- Separates a 350 A welding torch electrically from the robot that carries it, and puts the torch back in the same place after a change.
- All positions are from the block's middle, seen from the torch's side.
- Robot side: an aluminium bracket 36 mm wide and 14 thick, with two 9 mm holes at (0, ±16) and 6 mm dowels at (−10, −24) and (10, 24), standing 5 proud.
- Torch side: a collision sensor with four M5 threads, 12 deep, at (±24, ±22), and 6 mm dowels at (±22, 0), standing 5 proud.
- No metal may join the two sides.
- Carries 1.2 kg and a tugging hose; near the arc, with heat and spatter.
- 400 a year. The robot side's screws are undone often.

Each side gets its own screws, and none passes through to the other. The bracket's two M8 go into steel bushes, M12 outside and 12 long, because threads cut in laminate would wear out with frequent changes. In a block 20 thick that leaves 8 mm between the bushes and the sensor, of which the drilled holes leave about 2.6 solid.

The sensor's four M5 come from the bracket's side, with their heads in counterbores 10.5 deep. Head and washer take 6, so they lie 4.5 below the face and just outside the bracket's width.

Each face has one round dowel hole and one slot, 7 × 6.04, so two dowels fix the place without fighting over their spacing.

Phenolic laminate stands the heat and doesn't creep under the screws as softer plastics do. It comes as sheet and is milled; at this number a mould would not pay. The outline is 64 square. The thinnest spot is 2.5 mm beside the counterbores, which I accept since the screws clamp only the 9.5 mm under their washers, and nothing presses on these walls.

CAD program (CadQuery, mm):

```python
"""Torch insulator. The origin is the middle of the face on the bracket; z runs toward the sensor, whose face is at z = 20."""

import math
import cadquery as cq

PLAY = 0.04  # added to the width of a dowel's slot
DOWEL_FLOAT = 1
PIN = 6
PIN_DEPTH = 10 / 2 + 1  # half of the dowel stands in each piece
SHOE = (64, 64, 20)
SHOE_SPOTS = [(0, -16), (0, 16)]
SENSOR_SPOTS = [(-24, -22), (-24, 22), (24, -22), (24, 22)]
SHOE_CORNER = 5
SHOE_PINS = [(-10, -24), (10, 24)]
SENSOR_PINS = [(-22, 0), (22, 0)]
INSERT = (12, 12)  # steel bush for M8 in the laminate: outer thread, length
INSERT_DRILL = 10.5
INSERT_PITCH = 1.5

# The z of each face points out of the block
bracket_face = cq.Workplane(cq.Plane(origin=(0, 0, 0), xDir=(1, 0, 0), normal=(0, 0, -1)))
sensor_face = cq.Workplane("XY", origin=(0, 0, SHOE[2]))
SHOE_DOWELS = {"bracket": (bracket_face, [(x, -y) for x, y in SHOE_PINS]), "sensor": (sensor_face, SENSOR_PINS)}


def drill(face, spots, d, depth):
    """Blind holes that end in the drill's point."""
    r = d / 2
    point = r * math.tan(math.radians(20))
    tool = (
        cq.Workplane("XZ")
        .polyline([(0, 0), (r, 0), (r, -depth), (0, -depth - point)])
        .close()
        .revolve(360, (0, 0), (0, 1))
        .val()
    )
    return face.pushPoints(spots).eachpoint(lambda place: tool.moved(place), useLocalCoordinates=True)


def dowel_slot(face, spot):
    """A slot that points at the joint's middle: the other dowel centres the joint, and this dowel only clocks it"""
    x, y = spot
    return (
        face.workplane(offset=-PIN_DEPTH)
        .pushPoints([spot])
        .slot2D(PIN + DOWEL_FLOAT, PIN + PLAY, math.degrees(math.atan2(y, x)))
        .extrude(PIN_DEPTH)
    )


shoe = (
    cq.Workplane("XY")
    .box(*SHOE, centered=(True, True, False))
    .edges("|Z")
    .fillet(SHOE_CORNER)
)

# Threads stand at their major diameter
thread = INSERT[1] + 0.5
shoe = (
    shoe.cut(drill(bracket_face, SHOE_SPOTS, INSERT_DRILL, thread + 2 * INSERT_PITCH))
    .copyWorkplane(bracket_face)
    .pushPoints(SHOE_SPOTS)
    .hole(INSERT[0], thread)
)

shoe = (
    shoe.copyWorkplane(bracket_face)
    .pushPoints(SENSOR_SPOTS)
    .cboreHole(5.5, 11, 10.5)
)

for face, spots in SHOE_DOWELS.values():
    shoe = shoe.cut(drill(face, spots[1:], PIN, PIN_DEPTH)).cut(dowel_slot(face, spots[0]))

result = shoe
```
